One leg of a hand-held compass turns under a spring. This piece goes between them, so that the turning leg can't drag the spring and unscrew the pivot.

Take the leg's upper face as z = 0 and the pivot as origin. A 3.9 mm sleeve stands up to z = 0.3. A disc spring 8 mm across, 0.48 mm high as set, presses down near its rim with 150 N; the screw's head sits on it. The housing gives a channel 8.3 mm wide and 1.15 deep, with a round closed end 4.35 mm from the pivot towards +y. From that end a guide about 3.9 mm wide runs on to y = 11.

The leg rubs on the underside, greased, with a friction of about 0.18. Yearly need: 500,000.

The leg tries to turn the washer with 0.18 × 150 N × 3.7 mm = 100 N mm. A tab 3.7 mm wide reaches y = 10 into the housing's guide and holds it; about 9.5 mm from the pivot the push is only some 11 N.

The spring loads it near its rim, so the round part is 8.2 mm wide: it carries the whole 8 mm spring and still slides into the 8.3 mm channel. The 4 mm hole runs on the sleeve.

At 0.5 mm thick, its top lies 0.2 mm above the sleeve's end, so the spring bears on the washer and never on the sleeve. Together with the spring it takes 0.98 of the 1.15 mm in the channel.

Spring steel, hardened in the strip, resists wear and stays flat. Hole and outline are stamped in one stroke, with rounded corners; tumbling takes off the burr, and the surface is blackened.

CAD program (OpenSCAD, mm):

```openscad
// Friction washer.

$fn = 96;

PLAY = 0.2;
PIVOT_HOLE = 4;
SPRING_D = 8;
// the friction washer's tab is keyed in the housing, so the leg can't undo the screw
WASHER_D = 8.2;
WASHER_T = 0.5;
TAB_W = 3.7;
TAB_L = 10;
PLATE_R = 0.4;

eps = 0.01;

r = WASHER_D / 2;
half = TAB_W / 2;
right = [[r, -r], [r, r / 2], [half, r - PLAY], [half, TAB_L]];
tab_root = 3;  // y between the washer's corners and the tab's

function unit(v) = v / norm(v);

// Arc of the given radius that rounds corner b between its neighbours a and c
function corner_arc(a, b, c, radius) =
    let (
        u = unit(a - b),
        v = unit(c - b),
        h = acos(u * v) / 2,
        centre = b + unit(u + v) * radius / sin(h),
        from = b + u * radius / tan(h) - centre,
        start = atan2(from.y, from.x),
        sweep = (cross(u, v) < 0 ? 1 : -1) * (180 - 2 * h),
        steps = ceil($fn * abs(sweep) / 360)
    )
    [for (i = [0:steps])
        let (angle = start + sweep * i / steps)
        centre + radius * [cos(angle), sin(angle)]];

module outline() {
    points = concat(right, [for (i = [len(right) - 1:-1:0]) [-right[i].x, right[i].y]]);
    n = len(points);
    polygon([
        for (i = [0:n - 1])
            let (radius = points[i].y > tab_root ? PLATE_R : SPRING_D / 2)
            each corner_arc(points[(i + n - 1) % n], points[i], points[(i + 1) % n], radius)
    ]);
}

module washer() {
    difference() {
        linear_extrude(WASHER_T) outline();
        translate([0, 0, -eps]) cylinder(d = PIVOT_HOLE, h = WASHER_T + 2 * eps);
    }
}

washer();
```
